One small gear opens and shuts both jaws of a fruit gripper by driving two opposed racks. The racks have module 0.6 teeth at 20°, their pitch lines lie 9.6 mm either side of the gear's axis, and they span z = 94.5 to 114.5 mm. A gear motor turns it through 54° with up to 0.6 N m. The motor's 4 mm shaft ends at z = 96 and has a flat, 3.5 mm across, over its last 8 mm. Screw heads round the shaft reach z = 85.5, and the motor's housing ends at z = 88. Beyond that the gear runs in a 23 mm bore that is closed at z = 104 and is fitted after the gear. It works in damp air and plant juice, with little grease. A thousand a year are wanted.

Pitch lines 9.6 mm from the axis at module 0.6 fix 32 teeth. The tip circle is then 20.4 mm, which clears the 23 mm bore by 1.3 mm all round.

Stainless 303 resists the juice and cuts freely. The blank is turned and reamed from bar, then hobbed. The teeth stand larger than the hub, so the hob runs out freely at both ends.

The face is 6 mm wide, from z = 96.5 to 102.5. Each rack takes 0.6 N m / 9.6 mm / 2 = 31 N, and the tooth root sees 31 / (6 × 0.6 × 0.36) = 24 MPa.

The shaft stops short of the racks' middle, so an 11 mm hub reaches back to z = 87 and takes 9 mm of it. An M3 set screw bears on the flat. It sits at z = 91.75, outside the motor's housing, where a key reaches it before the outer bore goes on.

The part in build123d (millimetres):

```python
"""Pinion."""

import math
from types import SimpleNamespace as Sizes
from build123d import *

LEAD_IN = 0.4
PITCH = {2: 0.4, 2.5: 0.45, 3: 0.5, 4: 0.7, 5: 0.8, 6: 1, 8: 1, 16: 1.5}  # by thread size; M8 and M16 are fine threads
GEAR_MOTOR = Sizes(d=22, length=43, boss=12, shaft=4, flat=3.5, reach=16, pcd=17, torque=0.6)
PINION = Sizes(module=0.6, teeth=32, hub=11, hub_at=87, at=96.5, end=102.5, backlash=0.06)


def frame(origin, x, z):
    return Location(Plane(origin, x, z))


def polar(r, degrees):
    return r * math.cos(math.radians(degrees)), r * math.sin(math.radians(degrees))


def broken(points):
    """An outline of (r, z) or (r, z, chamfer) with its chamfers worked in."""
    out = []
    for k, p in enumerate(points):
        for q in (points[k - 1], points[(k + 1) % len(points)]) if len(p) > 2 else (None,):
            share = p[2] / math.dist(p[:2], q[:2]) if q else 0
            out.append(tuple(a + (b - a) * share for a, b in zip(p[:2], q or p)))
    return out


def profile(points):
    """The half section of a round piece, to be revolved about z."""
    return Face(Wire.make_polygon([(r, 0, z) for r, z in broken(points)]))


def holes(name, face, points, d, depth, kind="drill", through=False, sink=0):
    """A pattern of holes that enter at face. kind: drill, flat (counterbore), ream or tap; sink: the countersink's diameter."""
    return Sizes(name=name, places=[face * Pos(*p) for p in points], d=d, depth=depth, kind=kind, through=through, sink=sink)


def drilled_depth(h):
    return h.depth + {"tap": 2 * PITCH.get(h.d, 0), "ream": 0.6}.get(h.kind, 0)


def drill(*patterns):
    """Cuts the patterns out of the piece being built."""
    for h in patterns:
        r, mouth = h.d / 2, max(h.sink, h.d) / 2
        outline = [(0, 0.6), (mouth, 0.6), *([(mouth, 0), (r, r - mouth)] if h.sink else []), (r, -h.depth)]
        if h.kind == "tap" and not h.through:
            outline += [(r - PITCH[h.d] / 2, -h.depth), (r - PITCH[h.d] / 2, -drilled_depth(h))]
        elif h.kind == "ream" and not h.through:
            outline[-1] = (r, -drilled_depth(h))
        with Locations(*h.places):
            add(Solid.revolve(profile(outline + [(0, outline[-1][1])]), 360, Axis.Z), mode=Mode.SUBTRACT)


def turned(outline):
    outside, inside = outline
    return profile(outside + inside[::-1])


PITCH_RADIUS = PINION.module * PINION.teeth / 2
PINION_SCREW = frame((0, PINION.hub / 2, (PINION.hub_at + PINION.at) / 2), (0, 0, 1), (0, 1, 0))


def pinion_outline():
    p, tip = PINION, PITCH_RADIUS + PINION.module
    return [(p.hub / 2, p.hub_at, LEAD_IN), (p.hub / 2, p.at), (tip, p.at), (tip, p.end)], [(GEAR_MOTOR.shaft / 2, p.hub_at), (GEAR_MOTOR.shaft / 2, p.end)]


def pinion_holes():
    return [holes("set screw", PINION_SCREW, [(0, 0)], 3, PINION.hub / 2 - 1.3, "tap", True)]


p, pressure = PINION, math.radians(20)
base, root, tip = PITCH_RADIUS * math.cos(pressure), PITCH_RADIUS - 1.25 * p.module, PITCH_RADIUS + p.module + 0.05

def flank(r, side):
    roll = math.acos(min(base / r, 1))
    half_gap = (math.pi * p.module / 2 + p.backlash) / (2 * PITCH_RADIUS) - (math.tan(pressure) - pressure) + math.tan(roll) - roll
    return polar(r, side * math.degrees(half_gap))

with BuildSketch() as gap:
    with BuildLine():
        for side in (1, -1):
            Line(flank(root, side), flank(base, side))
            ThreePointArc(flank(base, side), flank(PITCH_RADIUS, side), flank(tip, side))
        for r in (root, tip):
            Line(flank(r, 1), flank(r, -1))
    make_face()
with BuildPart() as pinion:
    revolve(turned(pinion_outline()), Axis.Z)
    with BuildSketch(Plane.XY.offset(p.at)), PolarLocations(0, p.teeth, 180 / p.teeth):
        add(gap.sketch)
    extrude(amount=p.end - p.at, dir=(0, 0, 1), mode=Mode.SUBTRACT)
    drill(*pinion_holes())

result = pinion.part
```
